On each side of a pool robot a toothed belt links the front roller to the rear one, through two equal pulleys. Design the pulley; 40,000 a year are needed.

- Belt: T5, 16 wide, 160 teeth (800 mm), with shaft centres fixed 315 mm apart and no tensioner.
- Datum: outer face of the wheel next to it on the shaft. The belt runs from 3.7 to 19.7 mm, and a fixed boss, 13 mm across, faces the shaft's end at 20.7.
- Shaft: acetal, with five splines from the datum to 20. At the datum their root is 11.8, their tip 15.0 and their width 4.0, tapering 0.6° a side.
- The rim of a fixed cover limits the belt's outer edge at 20.7.
- Torque: up to 4.8 N m in a jam.
- Under water, with grit. It comes off whenever a roller is serviced.

Belt and centres settle the tooth count: (800 - 2 x 315) / 5 = 34. The pitch diameter is 54.1 mm, so 4.8 N m pulls 177 N, or about 10 N on each of 17 engaged teeth. Moulded acetal carries that and doesn't rust.

With no tensioner, size matters. The rim has draft, and is cut so that the standard T5 diameter lies under the belt's middle. One flange, 57 mm across, guides the inner edge. The cover guards the outer one, so the mould parts at the flange and needs no slide.

The rim is cored from outside to about 2.4 mm under the grooves, which keeps it from sinking. Five thin spokes join it to a 19.4 mm hub. The spline hole is 0.02 mm tight a side, a push fit that comes off for service, and the boss keeps the pulley on. On the flanks, 4.8 N m makes about 5 MPa.

The part in FreeCAD (millimetres):

```python
"""Track pulley. z runs outward along the shaft; the brief's datum is at z = 180.3."""

import math
import FreeCAD as App
import Part
from FreeCAD import Vector

DRAFT = 0.6  # degrees, on ribs, bosses and bores
SLOPE = math.tan(math.radians(DRAFT))
UP = Vector(0, 0, 1)
DOWN = Vector(0, 0, -1)
SPIGOT_D = 16
SPLINE_ROOT, SPLINE_TIP, SPLINE_W, HUB_D = 12, 15.2, 4.2, 19.4
PITCH = 5
PULLEY_TEETH = 34
WHEEL_X, PULLEY_X, PULLEY_END_X, FLANGE_R = 170.6, 180.4, 200.3, 28.5
TRACK_W = 16
TRACK_X = 184
CORD_DEPTH = 0.425


def peg(d, z, length, way=UP):
    """A drafted boss or core pin, d across at its root."""
    return Part.makeCone(d / 2, d / 2 - length * SLOPE, length, Vector(0, 0, z), way)


def inset(points, distance):
    """The corners of a counterclockwise level polygon, with its sides moved inward."""
    moved = []
    for i, point in enumerate(points):
        before = (point - points[i - 1]).normalize()
        after = (points[(i + 1) % len(points)] - point).normalize()
        n1 = UP.cross(before)
        n2 = UP.cross(after)
        moved.append(point + (n1 + n2) * (distance / (1 + n1.dot(n2))))
    return moved


def drafted(points, tip):
    """A level counterclockwise polygon, extruded to the height tip and narrowing on its way."""
    height = tip - points[0].z
    top = [p + Vector(0, 0, height) for p in inset(points, height * SLOPE)]
    wires = [Part.makePolygon(corners + corners[:1]) for corners in (points, top)]
    return Part.makeLoft(wires, True, True)


def block(x0, x1, y0, y1, root, tip):
    """A drafted rib, pad or pocket that narrows from its root to its tip."""
    return drafted([Vector(x0, y0, root), Vector(x1, y0, root), Vector(x1, y1, root), Vector(x0, y1, root)], tip)


def polar(r, angle, z=0):
    return Vector(r * math.cos(math.radians(angle)), r * math.sin(math.radians(angle)), z)


def round_about(body, count):
    """A pattern about the z axis."""
    return [body.rotated(Vector(0, 0, 0), UP, 360 * k / count) for k in range(count)]


def spline(z0, z1, play=0):
    """The five drafted splines of the shaft, or their hole; the sizes named above hold at WHEEL_X."""
    less = (z0 - WHEEL_X) * SLOPE - play / 2
    width = SPLINE_W - 2 * less
    core = peg(SPLINE_ROOT - 2 * less, z0, z1 - z0)
    # the cone's seam is turned away from the spline
    tip = peg(SPLINE_TIP - 2 * less, z0, z1 - z0).rotated(Vector(0, 0, 0), UP, 180)
    tooth = block(SPIGOT_D / 4, SPIGOT_D / 2, -width / 2, width / 2, z0, z1).common(tip)
    return core.fuse(round_about(tooth, 5))


def pitch_r(teeth):
    return teeth * PITCH / (2 * math.pi)


def toothed(teeth, z0, z1, belt_middle):
    """A T5 rim with a groove on +x, drafted from z0 to a lead-in at z1; it has the standard size under the belt's middle."""
    r = pitch_r(teeth) - CORD_DEPTH + (belt_middle - z0) * SLOPE
    groove = [(r, -1.5), (r - 1.4, -0.9), (r - 1.4, 0.9), (r, 1.5)]
    rim = drafted([polar(d, 360 * k / teeth + math.degrees(w / r), z0) for k in range(teeth) for d, w in groove], z1)
    lead_in = Part.makeCone(r - 1 + z1 - z0, r - 1, z1 - z0, Vector(0, 0, z0))
    return rim.common(lead_in)


def hub_and_spokes(z0, z1, rim):
    """Stands in a wheel that is cored from outside."""
    return [peg(HUB_D, z0, z1 - z0)] + round_about(block(8, rim + 1, -0.9, 0.9, z0, z1 - 1), 5)


def spline_hole(z0, z1):
    return [spline(z0 - 1, z1 + 1, -0.04), Part.makeCone(8.2, 5.6, 1.2, Vector(0, 0, z0))]


z0 = PULLEY_X
flange = 3
z1 = PULLEY_END_X
web = 3
belt_middle = TRACK_X + TRACK_W / 2

rim = pitch_r(PULLEY_TEETH) - 4.2
wheel = Part.makeCylinder(FLANGE_R, flange, Vector(0, 0, z0))
wheel = wheel.fuse(toothed(PULLEY_TEETH, z0 + flange, z1, belt_middle))
wheel = wheel.cut(peg(2 * rim, z1, z1 - z0 - web, DOWN))
wheel = wheel.fuse(hub_and_spokes(z0 + 1, z1, rim)).removeSplitter()
for tool in spline_hole(z0, z1):
    wheel = wheel.cut(tool)

result = wheel.removeSplitter()
Part.show(result)
```
